Behind a conveyor's side guard sits a lifter that a fitter must reach now and then. A removable hatch closes the opening and keeps hands out while the lifter works.

Centre everything on the opening.

- The opening is 326 mm wide and 230 mm high.
- The guard is flat sheet, with four M4 threads at 320 mm across and 260 mm up.
- A second hatch begins 180 mm from the centre on one side. On the other, a screw head begins 191 mm away.
- The hatch must come off with one common key, and be safe to hold.
- Passing people may kick it.
- It is in plain view, in a dry hall.
- Yearly need: 160.

Since nothing but a flat cover is needed, the hatch is a plain plate, laser-cut from 2 mm DC01 and powder-coated. It has no bends, so it lies flat on the guard and its outline comes straight off the laser.

It measures 350 x 290 mm. That overlaps the opening by 12 mm at the sides and 30 mm above and below, where the threads are. At the sides the neighbouring hatch allows no more than 5 mm of growth.

The four holes are 4.5 mm, 15 mm from each edge. The 6 mm corner radius and the edges broken by 0.3 mm make it safe to carry. At about 1.6 kg one hand can hold it while the other turns the last screw.

The model, in CadQuery:

```python
"""Hatch.

x runs along the guard and z up. The opening's centre lies at x = 480, z = 495, and y = 0 is the middle of the sheet.
"""

import cadquery as cq


def grid(us, vs):
    return [(u, v) for u in us for v in vs]


HATCH_X = (305, 655)
HATCH_Z = (350, 640)
HATCH_BOLTS = grid((HATCH_X[0] + 15, HATCH_X[1] - 15), (HATCH_Z[0] + 15, HATCH_Z[1] - 15))
CLEAR = {3: 3.4, 4: 4.5, 5: 5.5, 6: 6.6, 8: 9, 10: 11, 12: 13.5, 16: 17.5}  # ISO 273, medium
EDGE_BREAK = 0.3  # brushed onto cut edges that a hand meets


result = (
    cq.Workplane("XZ")
    .moveTo(sum(HATCH_X) / 2, sum(HATCH_Z) / 2)
    .rect(HATCH_X[1] - HATCH_X[0], HATCH_Z[1] - HATCH_Z[0])
    .extrude(1, both=True)
    .edges("|Y")
    .fillet(6)
    .faces("<Y or >Y")
    .edges()
    .chamfer(EDGE_BREAK)
    .faces("<Y")
    .workplane(origin=(0, 0, 0))
    .pushPoints(HATCH_BOLTS)
    .hole(CLEAR[4])
)
```
